A clockwork toy's winding shaft must drive its first wheel one way and click freely the other way.

- The shaft's seat is 2.2 mm in diameter and knurled. Behind it is a collar.
- The wheel has four springy plastic pawls at 90 degrees. Their tips stand 2.4 mm from the axis and are 0.8 mm thick.
- Seen along the shaft with the collar behind the seat, the drive is clockwise.
- From the collar to the wheel's spokes there is 1.4 mm. The pawls begin 0.1 mm from the collar.
- Up to 45 mN·m passes when driving.
- The teeth slide under the pawls at every winding, with little grease.
- Yearly need: 500,000.

Six teeth against four pawls bring two opposite pawls into engagement at once, every 30 degrees. The load is balanced, and there is little lost turn after winding. At a mean radius of 2.65 mm each tooth carries 45 / (2 × 2.65) = 8.5 N.

Each tooth has a radial driving face 0.6 mm high and a long ramp, over which the pawls climb while winding. The root radius is 2.35 mm, just inside the pawl tips.

Steel keeps such small edges sharp under plastic pawls, and a flat profile in this number is a stamping. DC01 at 1.2 mm leaves 0.2 mm to the spokes. Between root and bore about 1.25 mm remains, a little more than the sheet's thickness, so the piece pierces and blanks cleanly. The bore is 2.17 mm, pressed on the knurled seat up to the collar.

The model, in FreeCAD:

```python
"""Ratchet."""

from math import cos, radians, sin

import FreeCAD as App
import Part
from FreeCAD import Vector

SHAFT_GRIP = 0.03
SEAT_D = 2.2
RATCHET_TEETH = 6
RATCHET_ROOT_R = 2.35
RATCHET_TIP_R = 2.95
RATCHET_T = 1.2


def polar(r, angle):
    return Vector(r * cos(radians(angle)), r * sin(radians(angle)), 0)


def outline(points):
    return Part.Face(Part.makePolygon(points + [points[0]]))


def ratchet_points():
    """Teeth that drive clockwise: a radial face, a short land and a ramp down to the root."""
    points = []
    for a in (k * 360 / RATCHET_TEETH for k in range(RATCHET_TEETH)):
        points += [polar(RATCHET_ROOT_R, a), polar(RATCHET_TIP_R, a), polar(RATCHET_TIP_R, a + 4), polar(RATCHET_ROOT_R, a + 28), polar(RATCHET_ROOT_R, a + 44)]
    return points


ratchet = outline(ratchet_points()).extrude(Vector(0, 0, RATCHET_T))
ratchet = ratchet.cut(Part.makeCylinder((SEAT_D - SHAFT_GRIP) / 2, RATCHET_T + 2, Vector(0, 0, -1)))

result = ratchet
Part.show(result)
```
